A fork end is screwed on an M18 × 1.5 stud at the tip of an actuator's rod, and has to be locked there against 3,600 N that reverses all day. Measured from the flange at the stud's root, the first 3 mm of the stud are a thread relief, and the fork's hub begins at 14 mm. The hub's face is a hexagon, 25 mm across flats. The lock must come loose again with a spanner so that the fork can be reset. It works in dusty air, on 300 machines a year.

With 14 mm between flange and hub, and the first 3 without thread, an 11 mm nut fills the threaded part exactly. That gives nearly seven full turns of the fine thread once the 0.5 mm chamfers at both mouths are taken off.

I saw it from 36 mm hexagon bar, so the spanner flats come free and only facing, chamfering, drilling and tapping remain. Its face covers the hub's corners, which are 29 mm across, all the way round. Free-cutting steel suits the tapping and is strong enough here. Both ends are chamfered alike, so the nut can go on either way round.

CAD program (CadQuery, mm):

```python
"""Jam nut. z = 0 is its end face towards the flange, 3 mm in front of the flange."""

import math
import cadquery as cq

LEAD_IN = 0.5
STUD_D = 18
JAM_AF = 36
JAM_T = 11


def hexagon(af, height):
    """A hexagon on z = 0 with both ends chamfered at 30 degrees."""
    drop = af * 0.1 * math.tan(math.radians(30))
    envelope = (
        cq.Workplane("XZ")
        .polyline([(0, 0), (af * 0.49, 0), (af * 0.59, drop), (af * 0.59, height - drop),
                   (af * 0.49, height), (0, height)])
        .close()
        .revolve(360, (0, 0, 0), (0, 1, 0))
    )
    return (
        cq.Workplane("XY")
        .polygon(6, af / math.cos(math.radians(30)))
        .extrude(height)
        .intersect(envelope)
    )


result = (
    hexagon(JAM_AF, JAM_T)
    .cut(cq.Workplane("XY").circle(STUD_D / 2).extrude(JAM_T))
    .edges("%CIRCLE")
    .edges(cq.selectors.RadiusNthSelector(0))
    .chamfer(LEAD_IN)
)
```
